A popcorn machine's top cover is a five-sided box of 0.8 mm stainless that weighs about 5 kg. It drops over the upturned rim of the ceiling and must stand on that rim at four places while its side screws are put in. Four of these parts, fixed inside the cover's side walls, do that. The rim is 1 mm thick and its top edge lies 118 mm below the cover's top surface. It stands 0.5 mm inside the cover's wall, or up to 1 mm when the cover is pushed to one side. Nothing may show outside. At four a machine, the need is 4,800 a year.

Each rest carries little more than 12 N, so strength isn't the question. It has to stay on a 1 mm rim wherever the cover sits, and be cheap.

I use a small angle of 1 mm 304 stainless, laser cut, bent once and tumbled to take the burrs off. One 15 mm leg lies flat on the cover's wall and is spot welded there. An ordinary spot weld would show through the 0.8 mm wall as a dimple and a heat tint, so a broad, flat copper electrode must bear on the outside, and the tint is cleaned off afterwards. The other stands out 15 mm from the wall and rests edge-on across the rim. A flat tab alone would lap the rim by only 0.5 mm, and would slip off it when the cover moves over. The leg that crosses the rim can't.

It is 20 mm high. Both legs are the same length, so it can't be made the wrong way round.

CAD program (CadQuery, mm):

```python
"""Cover rest. One leg is welded inside the cover; the other stands on the ceiling pan's rim."""

import cadquery as cq

T_FRAME = 1

t, leg, h = T_FRAME, 15, 20

result = (
    cq.Workplane("XY")
    .polyline([(0, 0), (leg, 0), (leg, t), (t, t), (t, leg), (0, leg)])
    .close()
    .extrude(h)
    # the bend: its middle has a radius of 1.5 * t
    .edges("|Z")
    .edges(cq.selectors.NearestToPointSelector((t, t, h / 2)))
    .fillet(t)
    .edges("|Z and <X and <Y")
    .fillet(2 * t)
)
```
